This is the on/off key that the owner presses on a robotic mower, outdoors and often with wet or gloved fingers. It covers a sealed push switch and must pass the finger's push on to it.

Take the top face of the mower's deck as z = 0. The deck is 3.5 mm thick there and has an opening of 36 × 26 mm with 6 mm corners. Under it, a flat seat runs 1.6 mm beyond the opening all round. The switch sits under the opening's centre; its plunger is 8 mm across and ends at z = -4. It stands on a round raised seat of the roof below, 26 mm across, at z = -9; the roof round this seat slopes and lies lower. The key goes in from underneath before the deck is mounted, and mustn't pull out upward. One per mower, 20,000 a year.

A rigid key would need a guide and a return spring. A soft cap does both jobs by bending, so this is one TPE moulding.

A flange 1.5 mm thick spreads 1.6 mm beyond the opening and is glued to the seat under the deck. The deck itself then stops the key from being pulled out. Above the flange the body fills the opening with 0.1 mm to spare and stands 6 mm proud, where a gloved finger finds it.

The cap is hollow. Its walls are about 1.8 mm thick and its roof 2 mm, so that the roof can give under a finger. From the roof a 4 mm post hangs down to z = -4 and, at nominal sizes, just touches the plunger. The mouldings and the switch may add up to about 0.5 mm either way. That means a little dead travel, or a push of about 0.5 N from the soft roof (at 60 Shore A), against the few newtons that such a switch usually takes: it isn't held down at rest.

The mould parts at the flange, which keeps the seam out of sight.

CAD program (FreeCAD, mm):

```python
"""Power key. A soft cap over the power switch.
Heights count from the floor under the mower: the deck's top face, z = 0 in the brief, is at z = 226 here, and the opening's centre is at x = -117, y = -72."""

import math
import FreeCAD as App
import Part
from FreeCAD import Vector


def lean(depth, degrees=1.0):
    """What draft takes off a side over that depth."""
    return depth * math.tan(math.radians(degrees))


WALL = 3.5
POWER_X, POWER_Y, POWER_SEAT_Z, POWER_TOP_Z = -117, -72, 217, 232
POWER_KEY = (POWER_X, POWER_Y, 36, 26, 6)
DECK_Z = 226


def drafted(oblong, *levels):
    """A rounded oblong (x, y, length, width, radius) with draft, through levels of (height, inset)."""
    x, y, length, width, radius = oblong
    # the corners' centres, from the middle
    u, v = length / 2 - radius, width / 2 - radius
    steps = [(height, radius - inset) for height, inset in levels]

    # two slabs that cross, one for each pair of flat sides
    points = [Vector(-u - r, -v, z) for z, r in steps] + [Vector(u + r, -v, z) for z, r in reversed(steps)]
    long_slab = Part.Face(Part.makePolygon(points + points[:1])).extrude(Vector(0, 2 * v, 0))
    points = [Vector(-u, -v - r, z) for z, r in steps] + [Vector(-u, v + r, z) for z, r in reversed(steps)]
    wide_slab = Part.Face(Part.makePolygon(points + points[:1])).extrude(Vector(2 * u, 0, 0))

    # a quarter cone in each corner
    corners = []
    for (z1, r1), (z2, r2) in zip(steps, steps[1:]):
        quarter = Part.makeCone(r1, r2, z2 - z1, Vector(0, 0, z1), Vector(0, 0, 1), 90)
        for cx, cy, angle in ((u, v, 0), (-u, v, 90), (-u, -v, 180), (u, -v, 270)):
            corner = quarter.rotated(Vector(0, 0, 0), Vector(0, 0, 1), angle)
            corners.append(corner.translated(Vector(cx, cy, 0)))

    body = long_slab.multiFuse([wide_slab] + corners).removeSplitter()
    return body.translated(Vector(x, y, 0))


def taper(x, y, d, tip, root, degrees=0.6):
    """A post of diameter d at the tip, with draft toward the root."""
    return Part.makeCone(d / 2, d / 2 + lean(root - tip, degrees), root - tip, Vector(x, y, tip))


foot, under_deck = DECK_Z - WALL - 1.5, DECK_Z - WALL
key = drafted(POWER_KEY, (foot, -1.6), (under_deck, -1.5))
key = key.fuse(drafted(POWER_KEY, (under_deck, 0.1), (POWER_TOP_Z - 1.5, 0.3), (POWER_TOP_Z, 1.6))).removeSplitter()
key = key.cut(drafted(POWER_KEY, (foot - 1, 1.8), (POWER_TOP_Z - 2, 2.2)))
key = key.fuse(taper(POWER_X, POWER_Y, 4, POWER_SEAT_Z + 5, POWER_TOP_Z - 1, 1)).removeSplitter()

result = key
Part.show(result)
```
